Five parallel bars, 220 mm apart, hold the sheet deck of a bottle dispenser above a flat plate on which magnet rotors spin. The rotors are 50 mm across and stand 20.8 mm high, with their centres 55 mm to each side of a bar's middle; they must clear the deck, but stay as near to the bottles as they can. From the front end of the 2,120 mm deck, M5 screws go down through each bar into the structure below at 15, 675, 1,445 and 1,995 mm, and M5 screws from fittings on the deck end in the two outer bars at 173 mm, and in the three inner ones at 455 and 1,885 mm. A bar carries up to 500 N, spread over its length. Yearly need: 75.

Height is the size that matters. Aluminium flat bar of 15.875 x 22.225 mm, stood on edge, puts the deck 1.4 mm above the rotors: enough to run free, with little magnet pull lost. At 15.9 mm wide it leaves 22 mm to the rotors on each side.

The bar is sawn to 2,120 mm, so only holes remain. The holding-down screws sit in 10 mm counterbores, 8.5 mm deep. An M5 head is 5 mm high, so it ends 3.5 mm below the deck.

Hole positions drift over two metres. The ways are therefore 5.8 mm, and each screw can float 0.4 mm in any direction. The three places for deck fittings are threaded M5 right through. All five bars get the same pattern, so none can be fitted in the wrong place.

CAD program (build123d, mm):

```python
"""Deck bar. Its origin is the middle of its underside, and its front end lies at y = -1060.
The constants in y count from a zero 400 behind the deck's front end."""

from build123d import *

BEAKER_Y = -150
TRAY_W = 130
TRAY_PLAY = 2
TRAY_STOP_D = 20
TRAY_STOP_Y = BEAKER_Y - TRAY_W / 2 - TRAY_PLAY - TRAY_STOP_D / 2
BAR_W, BAR_H = 15.875, 22.225
DECK_Y0 = -400
DECK_Y1 = 1720
DECK_Y, DECK_L = (DECK_Y0 + DECK_Y1) / 2, DECK_Y1 - DECK_Y0
BAR_SCREW_Y, LOCATOR_SCREW_Y = (-385, 275, 1045, 1595), (55, 1485)
BAR_HOLE, BAR_BORE, BAR_BORE_H = 5.8, 10, 8.5  # ISO 273 coarse, in a DIN 974 counterbore: the screws float over the bar's length
WAYS = {"+X": (1, 0, 0), "-X": (-1, 0, 0), "+Y": (0, 1, 0), "-Y": (0, -1, 0), "+Z": (0, 0, 1), "-Z": (0, 0, -1)}
DOWN = (Align.CENTER, Align.CENTER, Align.MAX)
CUT = Mode.SUBTRACT


def at(x=0, y=0, z=0, up="+Z", along=None):
    """A place whose z axis points the way up, and whose x axis the way along."""
    return Plane((x, y, z), WAYS[along or ("+Y" if up[1] == "X" else "+X")], WAYS[up]).location


def slab(x0, x1, y0, y1, z0, z1, mode=Mode.ADD):
    with Locations(((x0 + x1) / 2, (y0 + y1) / 2, (z0 + z1) / 2)):
        Box(abs(x1 - x0), abs(y1 - y0), abs(z1 - z0), mode=mode)


def drill(places, d, depth):
    with Locations(*places):
        Cylinder(d / 2, depth, align=DOWN, mode=CUT)


with BuildPart() as bar:
    slab(-BAR_W / 2, BAR_W / 2, -DECK_L / 2, DECK_L / 2, 0, BAR_H)
    places = [at(0, y - DECK_Y, BAR_H) for y in BAR_SCREW_Y]
    drill(places, BAR_HOLE, BAR_H)
    drill(places, BAR_BORE, BAR_BORE_H)
    drill([at(0, y - DECK_Y, BAR_H) for y in (TRAY_STOP_Y, *LOCATOR_SCREW_Y)], 5, BAR_H)

result = bar.part
```
